In a robotic mower the battery is loaded from below and closed in by a hatch. Two pads on the hatch must press it up against the roof of its bay, so that it doesn't rattle on rough lawns.

Requirements, measured up from the hatch's inner face:
- Each pad lies in a pocket 30.4 x 36.4 mm with 4.2 mm corners and a rim 2 mm high.
- The battery's flat underside is at 3 mm; mouldings may shift this by 0.5 either way.
- The battery weighs 0.68 kg and rests on both pads.
- The hatch is opened now and then, and the pad must stay usable.
- The bay is dry, but warm in summer.
- 40,000 pads a year.

The pad has to fill a gap that varies from 2.5 to 3.5 mm and still push. Foam 4.5 mm thick does that: it is squeezed by a third at the nominal gap, and by 1 mm at the widest. A moulded rib or a hard block couldn't follow the spread.

The outline is 30 x 36 mm with 4 mm corners, 0.2 mm smaller than the pocket on each side, so it drops in and the rim keeps it in place without glue. Squeezed, it still stands 1 mm above the rim, and the battery doesn't touch the rim. The battery's 6.7 N over the two pads' 2,130 mm² or so is only 3 kPa, but the foam must push harder than that, or the battery sinks from the roof. So the grade of the sheet counts: soft microcellular polyurethane that takes 15 to 30 kPa to squeeze by a quarter. At the widest gap, squeezed by 22%, it still gives at least 13 kPa or 28 N, four times the battery's weight. Its compression set is low, so it stays springy through warm summers.

A plain flat shape like this is cut from sheet with a steel-rule die; a mould would add nothing.

CAD program (OpenSCAD, mm):

```openscad
// Battery pad.

$fn = 96;

PAD_SIZE = [30, 36];
PAD_T = 4.5;
PAD_R = 4;

module oblong(size, radius) {
    offset(r = radius)
        offset(delta = -radius)
            square(size, center = true);
}

linear_extrude(height = PAD_T)
    oblong(PAD_SIZE, PAD_R);
```
